- Outer skin round the front half of a low warehouse robot. Datum: vehicle centre on the floor, x ahead, z up.
- Below: a bumper, top at z = 53.5. Body outline there: 936 x 636, corners of radius 150, ends bowed to 850.
- Rests at z = 174 on supports at (122, ±260), each with an M4 stud through the skin, and (365, ±238), each with an M5 screw.
- Above: a flush lid, top at z = 180, also screwed at (432, 0) with a 4.2 mm tapping screw. An antenna's nut, 15 across flats, hangs under it at (395, -110), down to z = 174.5.
- Beside the wheel: a trim ring, outside radius 119 about the axle (x = 0, z = 90).
- Front panel behind the skin, hung from it by 4.2 mm tapping screws at (436, ±85) and (396, ±238), z = 160. Its buttons, 140 to 225 either side and up to z = 130, and its scanner slot, 300 wide and up to z = 90, stay open. So does its display, 84 x 36, centred at z = 132.
- Light strips: from x = 175 round the corners, up to z = 77.
- A circuit board, 70 x 210, centred at x = 380, lifts out upward.
- Knocks and rough handling; 2,000 a year.

Bosses, a ledge and many openings in one skin call for injection moulding, and 2,000 a year carry the tool. PC-ABS stands knocks.

The wall is 3 mm with 1.5 degrees of draft and an 18 mm rounded shoulder. Inside the rim a ledge, 3 mm thick and 44 mm wide, lies on the supports at z = 174 and takes the lid flush in a 3 mm recess. A notch in its front edge, out to x = 419, lets the board pass with 4 mm to spare.

The openings for wheel, panel and lights run out through the lower edge and widen downward by 3 degrees. The mould can then shut on them without side slides and without steel rubbing along the pull. Only the display's window, 90 x 40 mm, needs a slide. It sits in a tongue that reaches down into the panel's opening.

The wheel opening has a radius of 115 mm, so the trim ring covers its arc by 4 mm. Below the axle's height the ring curves in while the opening's edge runs straight and outward. An edge that left the arc on a tangent would lose its cover near z = 66 and leave a gap of 3 mm at z = 55, with the edge at x = 117.0 and the ring at 113.7. So the straight edge stands 5 mm nearer the axle, at x = 112.0 at z = 55. It leaves the arc near z = 129, still widens downward by 3 degrees, and lies 1.7 mm under the ring at its foot. Four 9 mm bosses under the ledge hold the panel, and a fifth the lid's nose.

CAD program (CadQuery, mm):

```python
"""Front shell."""

import math
import cadquery as cq

HALF_L, HALF_W = 468, 318  # foot of the orange shells
CORNER_R, END_R = 150, 850
WALL, DRAFT, SEAM = 3, 1.5, 0.5
SHUT_OFF = 3
SHELL_Z, DECK_Z, SHOULDER_R = 54, 180, 18
RIM, LEDGE, LEDGE_X = 24, 68, 105  # the decks lie on a ledge inside the shells' rim
LEDGE_Z = DECK_Z - 2 * WALL
PANEL_HALF = 282
PANEL_TOP = 135
PANEL_BACK_Z = 160
TONGUE_TOP, TONGUE_TIP, TONGUE_Z = 116, 66, 96  # half widths of the tongue, and its lower edge
WINDOW_W, WINDOW_H, WINDOW_Z = 90, 40, 132
PANEL_SCREWS = [(436, 85), (396, 238)]
LENS_X = 175
LENS_TOP = 77
SIDE_SCREW, FRONT_SCREW, REAR_POST = (122, 260), (365, 238), 140  # the decks' screws
NOSE_SCREW = (432, 0)
HATCH_X, HATCH_HALF = 419, 122  # the control board lifts out through this notch in the front ledge
ARCH_R = 119
ARCH_TUCK = 5  # the wheel's notch has its straight edges this much nearer the axle than a tangent, to keep them under the trim ring
CLEAR = {3: 3.4, 4: 4.5, 5: 5.5, 6: 6.6, 8: 9}  # ISO 273 clearance holes
FLOOR_TOP = 30
TRAY_X = 380
WHEEL_R = 90
SIDES = (1, -1)

# centre of the plan's round corners, and the angle at which they meet the bowed ends
CORNER_Y = HALF_W - CORNER_R
END_TURN = math.asin(CORNER_Y / (END_R - CORNER_R))
CORNER_X = HALF_L - END_R + (END_R - CORNER_R) * math.cos(END_TURN)


def both_sides(points):
    return [(x, s * y) for x, y in points for s in SIDES]


def plan(offset, z):
    """The body seen from above, grown by offset: straight sides, round corners and bowed ends."""
    r = CORNER_R + offset
    middle = (math.pi / 2 + END_TURN) / 2
    cx, side = CORNER_X, CORNER_Y + r
    mx, my = CORNER_X + r * math.cos(middle), CORNER_Y + r * math.sin(middle)
    tx, ty = CORNER_X + r * math.cos(END_TURN), CORNER_Y + r * math.sin(END_TURN)
    return (
        cq.Workplane("XY", origin=(0, 0, z))
        .moveTo(-cx, -side)
        .lineTo(cx, -side)
        .threePointArc((mx, -my), (tx, -ty))
        .threePointArc((HALF_L + offset, 0), (tx, ty))
        .threePointArc((mx, my), (cx, side))
        .lineTo(-cx, side)
        .threePointArc((-mx, my), (-tx, ty))
        .threePointArc((-HALF_L - offset, 0), (-tx, -ty))
        .threePointArc((-mx, -my), (-cx, -side))
        .close()
    )


def rods(points, d, start, end, draft):
    """Upright cylinders of diameter d at start; they narrow toward end."""
    return cq.Workplane("XY", origin=(0, 0, start)).pushPoints(points).circle(d / 2).extrude(end - start, taper=draft)


def hull(offset=0, foot=SHELL_Z):
    """The body's outer form, or a surface that lies offset from it."""
    lean = (SHELL_Z - foot) * math.tan(math.radians(DRAFT))
    return (
        plan(offset + lean, foot)
        .extrude(DECK_Z + offset - foot, taper=DRAFT)
        .faces(">Z")
        .edges()
        .fillet(SHOULDER_R + offset)
    )


def splay(length):
    """How far an edge of that length leans where a mould parts along it."""
    return length * math.tan(math.radians(SHUT_OFF))


def shell_notches():
    """The openings for the wheels, the end panel and the light strips; all widen downward."""
    foot, far, r = SHELL_Z - 5, HALF_L + 50, ARCH_R - WALL - 1  # the trim ring covers the edge of the wheel's notch
    a = math.radians(SHUT_OFF) + math.acos(1 - ARCH_TUCK / r)
    u, v = r * math.cos(a), WHEEL_R + r * math.sin(a)  # where the straight edge leaves the arc
    wheel = (
        cq.Workplane("XZ", origin=(0, 400, 0))
        .moveTo(-u, v)
        .threePointArc((0, WHEEL_R + r), (u, v))
        .lineTo(u + splay(v - foot), foot)
        .lineTo(-u - splay(v - foot), foot)
        .close()
        .extrude(800)
    )

    half = [(TONGUE_TIP, TONGUE_Z), (TONGUE_TOP, PANEL_TOP), (PANEL_HALF - 20, PANEL_TOP), (PANEL_HALF - 20, foot)]
    mouth = (
        cq.Workplane("YZ", origin=(330, 0, 0))
        .polyline(half + [(-y, z) for y, z in reversed(half)])
        .close()
        .extrude(far - 330)
    )
    mouth = mouth.edges("|X").filter(lambda e: abs(e.Center().z - TONGUE_Z) < 1).fillet(12)
    mouth = mouth.edges("|X").filter(lambda e: abs(abs(e.Center().y) - TONGUE_TOP) < 1).fillet(20)

    turn = math.degrees(math.asin((PANEL_HALF - CORNER_Y) / CORNER_R))
    corner = (  # the mouth's ends stand square to the wall
        cq.Workplane("YZ", origin=(CORNER_R / 2, 0, 0))
        .polyline([(-120, foot), (-120, PANEL_TOP), (0, PANEL_TOP), (splay(PANEL_TOP - foot), foot)])
        .close()
        .extrude(far - CORNER_R / 2)
        .edges("|X")
        .edges(">Z")
        .edges(">Y")
        .fillet(10)
        .rotate((0, 0, 0), (0, 0, 1), turn)
        .translate((CORNER_X, CORNER_Y, 0))
    )

    x, z = LENS_X - SEAM, LENS_TOP + SEAM
    lights = (
        cq.Workplane("XZ", origin=(0, 400, 0))
        .polyline([(x - splay(z - foot), foot), (far, foot), (far, z), (x, z)])
        .close()
        .extrude(800)
        .edges("|Y")
        .edges(">Z")
        .edges("<X")
        .fillet(6)
    )
    return [mouth, corner, corner.mirror("XZ"), wheel, lights]


def shell_window(reach=480):
    """The window in the tongue; it widens outward for its slide."""
    inner = HALF_L - 12
    grow = (reach - inner) * math.tan(math.radians(2))
    face = cq.Sketch().rect(WINDOW_W + 2 * grow, WINDOW_H + 2 * grow).vertices().fillet(8 + grow)
    return cq.Workplane("YZ", origin=(reach, 0, WINDOW_Z)).placeSketch(face).extrude(inner - reach, taper=2)


# The outside of the shell, with the recess that takes the decks
part = hull().cut(plan(-RIM, DECK_Z + 1).extrude(-WALL - 1, taper=3))

cavity = hull(-WALL, SHELL_Z - 5).cut(plan(WALL - RIM, DECK_Z).extrude(LEDGE_Z - DECK_Z, taper=3))
part = part.cut(cavity)
part = part.cut(plan(-LEDGE, LEDGE_Z - 1).extrude(DECK_Z - LEDGE_Z + 1))
part = part.cut(cq.Workplane("XY").box(HALF_L + 9, 800, 200, centered=(False, True, False)).translate((-HALF_L - 9, 0, 0)))
part = part.cut(
    cq.Workplane("XY", origin=(0, 0, LEDGE_Z - 1))
    .moveTo((LEDGE_X - 50) / 2, 0)
    .rect(LEDGE_X + 50, 2 * (HALF_W - RIM + 4))
    .extrude(DECK_Z - LEDGE_Z + 2, taper=3)
)
for notch in shell_notches():
    part = part.cut(notch)
part = part.cut(shell_window())

hatch = (
    cq.Workplane("XY", origin=(0, 0, LEDGE_Z - 1))
    .moveTo((TRAY_X - 9 + HATCH_X) / 2, 0)
    .rect(HATCH_X - TRAY_X + 9, 2 * HATCH_HALF)
    .extrude(DECK_Z - LEDGE_Z + 1)
    .edges("|Z")
    .fillet(6)
)
part = part.cut(hatch)
part = part.union(rods([NOSE_SCREW], 9, LEDGE_Z, LEDGE_Z - 8, draft=1))
part = part.cut(rods([NOSE_SCREW], 3.4, LEDGE_Z - 8, DECK_Z, draft=0.6))
for point, d in ((SIDE_SCREW, 5), (FRONT_SCREW, CLEAR[6])):
    part = part.cut(rods(both_sides([point]), d, FLOOR_TOP + REAR_POST, DECK_Z, draft=0.6))
part = part.union(rods(both_sides(PANEL_SCREWS), 9, LEDGE_Z, PANEL_BACK_Z, draft=1))
part = part.cut(rods(both_sides(PANEL_SCREWS), 3.4, PANEL_BACK_Z, LEDGE_Z, draft=0.6))

result = part
```
